This cover mounts a servo and closes its gear room against water jets. Make 100,000 a year.

Datum: joint centre, z up; sizes in mm.

- Joint: 23 × 12.2, on a gasket 0.4 to 1.1 inside the edge. The lip of the part below starts 1.1 inside the edge, passes the screws at radius 1.3 and rises to z 0.4 inside the cover.
- Tray face z 0; fixing openings Ø4 at x ±13.6.
- Screws: Ø1.2 at (±10, ±4.6), entering 3.55.
- Output (−5.7, 0): bush Ø7.4 × 2 from z 7.28; O-ring 5.8 × 0.6 above; journal Ø5.97 to z 11.
- Pins: Ø1.5 at (0.3, 0), top z 9.5; Ø0.8 at (4.62, 2.71), top z 6.6.
- Output wheel: radius 4.73, z 3.84 to 7.24, hub radius 3.6. Shoulders at ±96° from +x must stop after 70° under 0.71 N m.
- Other wheels: radius 4.72 on the output axis, top z 1.64; radius 2.22 on the small pin, top z 1.64, to be retained.
- Centre-pin gear: radius 4.54 up to z 3.54, top z 7.46.
- Bush load: 230 N.

The cover joins mount, bearing and stop, so it is one stiff PA6-GF30 injection moulding. It parts at the top of the ears. These are 1.8 mm thick, with 1 mm wide edge ribs rising another 1.4 mm.

Walls are about 1 mm and the flat part of the roof is 1.1 mm. The inside is hollowed locally to keep at least 0.1 mm round the close wheels. Pin, bush and seal seats are cored, then reamed in one jig. The seal gland is Ø6.9 mm, squeezing the ring by 23%.

A 28° block meets the wheel's shoulders. Stall gives 0.71 N m / 4.26 mm = 167 N; over 0.93 × 3.4 mm that is 53 MPa. A boss supports the small pin, and its rib stops 0.08 mm above the small gear to keep it down.

Pilot holes of 1 mm let the 1.2 mm screws form their own threads.

The part in build123d (millimetres):

```python
"""Top cover. Heights count from the bottom of the closed case, so the brief's z 0 is 14.7 here. stock: what is left on the diameter of the seats for reaming."""

from math import acos, cos, degrees, radians, sin, tan
from build123d import *

LENGTH, WIDTH, CORNER_R = 23, 12.2, 0.4
UPPER_JOINT = 14.7
ROOF = 23.3
ROOF_DROP = 0.5  # from the output axis to the near end
EDGE_R = 0.3
DRAFT, COVER_DRAFT = 0.5, 1
EAR_SPAN, EAR_T = 29.5, 1.8
EAR_TOP = UPPER_JOINT + EAR_T
EAR_RIB_W, EAR_RIB_H, EAR_RIB_R, EAR_BLEND = 1, 1.4, 1.4, 0.2
NOTCH_D, NOTCH_PITCH = 4, 27.2
SEAM_H, SEAM_PROUD, SEAM_SLOPE = 0.4, 0.05, 10  # the mould's seam along both flanks: a step that fades downward
MARK = 0.6
MARK_DEPTH = 0.05
COVER_MARK = (-0.3, 19)
OUTPUT_X, CENTRES = -5.7, 6
PIN_X = OUTPUT_X + CENTRES
BOSS_D, BOSS_TOP = 11, 25.2
LOBE_X, LOBE_R, LOBE_TOP = 0.5, 2.7, 24.7
TIP_LOBE_R, TIP_LOBE_BLEND = 1.1, 0.6
RING_D, RING_TOP, SHAFT_HOLE_D = 7.4, 25.65, 6.15
RAYS, RAY_REACH, RAY_W, RAY_H = 12, 4.9, 0.55, 0.2
LAND = 0.4
GROOVE_W = 0.7
LIP_PLAY = 0.05
WALL = LAND + GROOVE_W - LIP_PLAY
POST_R, INSIDE_R = 1.25, 0.25  # corner posts, and the rounds where wall meets floor
SCREW_INSET = 1.5
SCREWS = [(i * (LENGTH / 2 - SCREW_INSET), j * (WIDTH / 2 - SCREW_INSET)) for i in (-1, 1) for j in (-1, 1)]
CLEARANCE_D, PILOT_D, PILOT_TOP = 1.3, 1, 21.2
MOTOR_X = 5.9
DECK_UNDER = 13.3
GEAR_SEAT = 14.5
RIB_T = 0.8
MESHES = [(0.2, 9, 21, 20, 0.4), (0.2, 9, 42, 20, 0.45), (0.2, 14, 46, 20, 0.4), (0.25, 13, 35, 25, 0.35), (0.3, 10, 30, 25, 0.25)]
WHEEL_ADDENDUM = 1
FLOAT, FACE_GAP = 0.04, 0.3  # each stack has three thrust faces, so it floats by 0.12 and its wheels stay at least 0.14 from the other's
FACES = [0.6, 0.9, 1.6, 3.4]  # of the wheels in the four tiers, from the deck up
TIERS = [GEAR_SEAT + FLOAT + sum(FACES[:k]) + k * FACE_GAP for k in range(4)]
GEAR_TOP = TIERS[3] + FACES[3]
CEILING, WHEEL_ROOM = 22.2, 0.17
CENTRE_PIN_D, CENTRE_PIN_L, CENTRE_PIN_Z = 1.5, 12, 12.2
SHORT_PIN_D, SHORT_PIN_L = 0.8, 8
PIN_PLAY = 0.02
PIN_END_PLAY = 0.1
DRILL_SLOPE = tan(radians(31))
UPPER_BUSH = (6, 7.4, 2)
UPPER_BUSH_Z = GEAR_TOP + FLOAT
BUSH_GRIP = 0.04
SHAFT_GLAND_D = 6.9
SHAFT_GLAND_H = 0.75
SHAFT_GLAND_Z = UPPER_BUSH_Z + UPPER_BUSH[2]
UPPER_SHOULDER = (UPPER_BUSH[1] - SHAFT_GLAND_D) / 2
HARD_STOP = 70
SHOULDER_ANGLE = 96
STOP_R = 3.8
STOP_ANGLE = 2 * (180 - SHOULDER_ANGLE - HARD_STOP)
UP = (Align.CENTER, Align.CENTER, Align.MIN)


def polar(radius, angle):
    return radius * cos(radians(angle)), radius * sin(radians(angle))


def centre_distance(mesh):
    module, pinion, wheel, *_ = mesh
    return module * (pinion + wheel) / 2


def wheel_tip(stage):
    module, _, teeth, _, shift = MESHES[stage]
    return module * (teeth / 2 + WHEEL_ADDENDUM - shift)


def short_pin_place():
    """Where the first gear meshes with both the motor's pinion and the second gear."""
    to_motor, to_pin, span = centre_distance(MESHES[0]), centre_distance(MESHES[1]), MOTOR_X - PIN_X
    x, y = polar(to_pin, degrees(acos((span**2 + to_pin**2 - to_motor**2) / (2 * span * to_pin))))
    return PIN_X + x, y


SHORT_PIN = short_pin_place()
AXES = [(MOTOR_X, 0), SHORT_PIN, (PIN_X, 0), (OUTPUT_X, 0), (PIN_X, 0), (OUTPUT_X, 0)]  # motor, four gears, output
COVER_BORES = [  # axis, diameter, mouth, top
    (AXES[1], SHORT_PIN_D + PIN_PLAY, TIERS[3], DECK_UNDER + SHORT_PIN_L + PIN_END_PLAY),
    (AXES[2], CENTRE_PIN_D + PIN_PLAY, CEILING, CENTRE_PIN_Z + CENTRE_PIN_L + PIN_END_PLAY),
    (AXES[3], UPPER_BUSH[1] - BUSH_GRIP, CEILING, SHAFT_GLAND_Z - UPPER_SHOULDER * DRILL_SLOPE),
    (AXES[3], SHAFT_GLAND_D, CEILING, SHAFT_GLAND_Z + SHAFT_GLAND_H),
]


def level(z):
    return Plane.XY.offset(z)


def sector(radius, angle, turn=0):
    with BuildSketch() as outline:
        with BuildLine():
            arc = CenterArc((0, 0), radius, turn - angle / 2, angle)
            Polyline(arc @ 1, (0, 0), arc @ 0)
        make_face()
    return outline.sketch


def inner_outline(inset=0, post_r=POST_R):
    """Along the inside of the walls and round the four corner posts, and inset from there."""
    with BuildSketch() as outline:
        Rectangle(LENGTH - 2 * (WALL + inset), WIDTH - 2 * (WALL + inset))
        with Locations(*SCREWS):
            Circle(post_r + inset, mode=Mode.SUBTRACT)
        fillet(outline.vertices(), CORNER_R)
    return outline.sketch


def rounded(size, less=0):
    with BuildSketch() as outline:
        RectangleRounded(size[0] - less, size[1] - less, size[2] - less / 2)
    return outline.sketch


def edges_at(builder, z):
    return builder.edges().filter_by(Plane.XY).filter_by_position(Axis.Z, z - 0.001, z + 0.001)


def cover_skin():
    """The top cover from outside: roof, ears with their ribs and notches, boss, lobes, ring and rays."""
    half, reach, rib_top = LENGTH / 2, EAR_SPAN / 2, EAR_TOP + EAR_RIB_H

    def lean(x, z):
        return x - (z - EAR_TOP) * tan(radians(COVER_DRAFT)) * (1 if x > 0 else -1), z

    with BuildPart() as skin:
        with BuildSketch(Plane.XZ) as side:
            Polygon(lean(-reach, EAR_TOP), lean(reach, EAR_TOP), lean(reach, rib_top), lean(half, rib_top), lean(half, ROOF),
                    (OUTPUT_X, ROOF), lean(-half, ROOF - ROOF_DROP), lean(-half, rib_top), lean(-reach, rib_top), align=None)
            fillet([v for v in side.vertices() if abs(v.Y - rib_top) < 0.01 and abs(v.X) < half], EAR_RIB_R)
            fillet([v for v in side.vertices() if abs(v.X - OUTPUT_X) < 0.01], 30)
        extrude(amount=WIDTH, both=True)
        with BuildSketch(level(EAR_TOP)):
            Rectangle(EAR_SPAN + 2, WIDTH)
        extrude(amount=ROOF - EAR_TOP + 1, taper=COVER_DRAFT, mode=Mode.INTERSECT)
        flanks = skin.faces().sort_by(Axis.Y)
        rims = [e for f in (flanks[0], flanks[-1]) for e in f.edges() if e.center().Z > EAR_TOP + 0.01]
        brows = [e for e in skin.edges().filter_by(Axis.Y) if e.center().Z > EAR_TOP + 0.01 and (abs(e.center().X) > reach - 1 or e.center().Z > ROOF - 1 and abs(e.center().X) > half - 1)]
        fillet(rims + brows, EDGE_R)
        with BuildSketch(level(EAR_TOP)):
            RectangleRounded(EAR_SPAN, WIDTH, CORNER_R)
        extrude(amount=-EAR_T, taper=DRAFT)

        # the trough between each ear's ribs, and its notch
        with BuildSketch(level(EAR_TOP)):
            with Locations((-reach, 0), (reach, 0)):
                Rectangle(EAR_SPAN - LENGTH, WIDTH - 2 * EAR_RIB_W)
        extrude(amount=EAR_RIB_H + EAR_RIB_R + 1, taper=-COVER_DRAFT, mode=Mode.SUBTRACT)
        fillet([e for e in edges_at(skin, EAR_TOP).filter_by(Axis.X) if abs(e.center().Y) < WIDTH / 2 - EDGE_R], EAR_BLEND)
        with Locations((-NOTCH_PITCH / 2, 0, UPPER_JOINT), (NOTCH_PITCH / 2, 0, UPPER_JOINT)):
            Cylinder(NOTCH_D / 2, EAR_T, align=UP, mode=Mode.SUBTRACT)
        fillet([e for e in skin.edges(Select.LAST) if abs(e.center().Z - EAR_TOP + EAR_T / 2) < 0.1 and abs(e.center().Y) < NOTCH_D], EAR_BLEND)

        # the mould's seam and its mark
        with BuildSketch(level(EAR_TOP)):
            add(rounded((EAR_SPAN, WIDTH, CORNER_R), -2 * SEAM_PROUD))
            Rectangle(2 * EAR_SPAN, WIDTH - 1.5 * EAR_RIB_W, mode=Mode.SUBTRACT)
        extrude(amount=-SEAM_H, taper=SEAM_SLOPE)
        with Locations(Location((COVER_MARK[0], lean(WIDTH / 2, COVER_MARK[1])[0] - MARK_DEPTH, COVER_MARK[1]), (-90, 0, 0))):
            Cone(MARK / 4, MARK, 3 * MARK_DEPTH, align=UP, mode=Mode.SUBTRACT)

        # boss with the small lobe over the centre pin, and the teardrop under it
        foot = ROOF - ROOF_DROP - 0.3
        with BuildSketch(level(foot)) as boss:
            with Locations((OUTPUT_X, 0)):
                Circle(BOSS_D / 2)
            with Locations((PIN_X - CENTRES / 2, 0)):
                SlotCenterToCenter(CENTRES, 2 * TIP_LOBE_R)
            fillet([v for v in boss.vertices() if OUTPUT_X < v.X < PIN_X - 0.1], TIP_LOBE_BLEND)
        extrude(amount=BOSS_TOP - foot, taper=COVER_DRAFT)
        fillet(edges_at(skin, BOSS_TOP), EDGE_R)
        drop_r = BOSS_D / 2 - 0.05
        tangent = degrees(acos((drop_r - LOBE_R) / (LOBE_X - OUTPUT_X)))
        (x0, y0), (x1, y1) = polar(drop_r, tangent), polar(LOBE_R, tangent)
        with BuildPart():
            with BuildSketch(level(foot)):
                with BuildLine():
                    ThreePointArc((OUTPUT_X + x0, y0), (OUTPUT_X - drop_r, 0), (OUTPUT_X + x0, -y0))
                    ThreePointArc((LOBE_X + x1, -y1), (LOBE_X + LOBE_R, 0), (LOBE_X + x1, y1))
                    for way in (-1, 1):
                        Line((OUTPUT_X + x0, way * y0), (LOBE_X + x1, way * y1))
                make_face()
            lobe = extrude(amount=LOBE_TOP - foot, taper=COVER_DRAFT)
            fillet(edges_at(lobe, LOBE_TOP), EDGE_R)

        with BuildPart():
            with BuildSketch(level(BOSS_TOP - RAY_H)):
                with Locations((OUTPUT_X, 0)), PolarLocations(RAY_REACH - 1, RAYS):
                    SlotOverall(2, RAY_W)
            rays = extrude(amount=2 * RAY_H)
            fillet(edges_at(rays, BOSS_TOP + RAY_H), RAY_H + 0.05)
        with Locations((OUTPUT_X, 0, BOSS_TOP)):
            Cylinder(RING_D / 2, RING_TOP - BOSS_TOP, align=UP)
        fillet(edges_at(skin, RING_TOP), RAY_H)
    return skin.part


stock = 0

wall_middle, room_h = (WIDTH - WALL) / 2, CEILING - UPPER_JOINT
with BuildPart() as cover:
    add(cover_skin())
    extrude(level(CEILING) * inner_outline(room_h * tan(radians(DRAFT))), amount=-room_h, taper=-DRAFT, mode=Mode.SUBTRACT)
    fillet(edges_at(cover, CEILING), INSIDE_R)

    # the walls are hollowed where a wheel comes close
    for axis, radius, top in ((AXES[1], wheel_tip(0), TIERS[2]), (AXES[3], wheel_tip(2), CEILING)):
        with Locations((*axis, UPPER_JOINT)):
            Cone(radius + WHEEL_ROOM, radius + WHEEL_ROOM - (top - UPPER_JOINT) * tan(radians(DRAFT)), top - UPPER_JOINT, align=UP, mode=Mode.SUBTRACT)

    # the stop block hangs from the roof along the end wall
    with BuildSketch(level(TIERS[3])):
        with Locations((OUTPUT_X, 0)):
            add(sector((LENGTH - WALL) / 2 + OUTPUT_X, STOP_ANGLE, 180))
            Circle(STOP_R, mode=Mode.SUBTRACT)
    extrude(amount=CEILING - TIERS[3])

    # a boss holds the short pin's top above the fourth wheel; its rib reaches down to keep the first gear in place
    with BuildSketch(level(TIERS[3])):
        with Locations(SHORT_PIN):
            Circle(SHORT_PIN_D / 2 + RIB_T)
    extrude(amount=CEILING - TIERS[3], taper=-DRAFT)
    keeper_z, keeper_y = TIERS[1] + FACES[1] + 2 * FLOAT, SHORT_PIN[1] + SHORT_PIN_D
    with BuildSketch(level(keeper_z)):
        with Locations((SHORT_PIN[0], keeper_y)):
            Rectangle(RIB_T, wall_middle - keeper_y, align=(Align.CENTER, Align.MIN))
    extrude(amount=CEILING - keeper_z, taper=-DRAFT)

    # seats of the two pins, the bush and the seal, each with a lead-in and ending in the drill's cone, and the shaft's hole
    for axis, d, mouth, top in COVER_BORES:
        seat_r = (d - stock) / 2
        with BuildSketch(Plane.XZ.offset(-axis[1]).shift_origin((*axis, 0))):
            Polygon((0, mouth), (d / 2 + 0.15, mouth), (seat_r, mouth + 0.3), (seat_r, top), (0, top + seat_r * DRILL_SLOPE), align=None)
        revolve(axis=Axis((*axis, 0), (0, 0, 1)), mode=Mode.SUBTRACT)
    with Locations((OUTPUT_X, 0, SHAFT_GLAND_Z)):
        Cylinder(SHAFT_HOLE_D / 2, RING_TOP - SHAFT_GLAND_Z, align=UP, mode=Mode.SUBTRACT)
    with Locations(*[Location((x, y, UPPER_JOINT), (180, 0, 0)) for x, y in SCREWS]):
        CounterSinkHole(PILOT_D / 2, CLEARANCE_D / 2, PILOT_TOP - UPPER_JOINT, 40)

result = cover.part
```
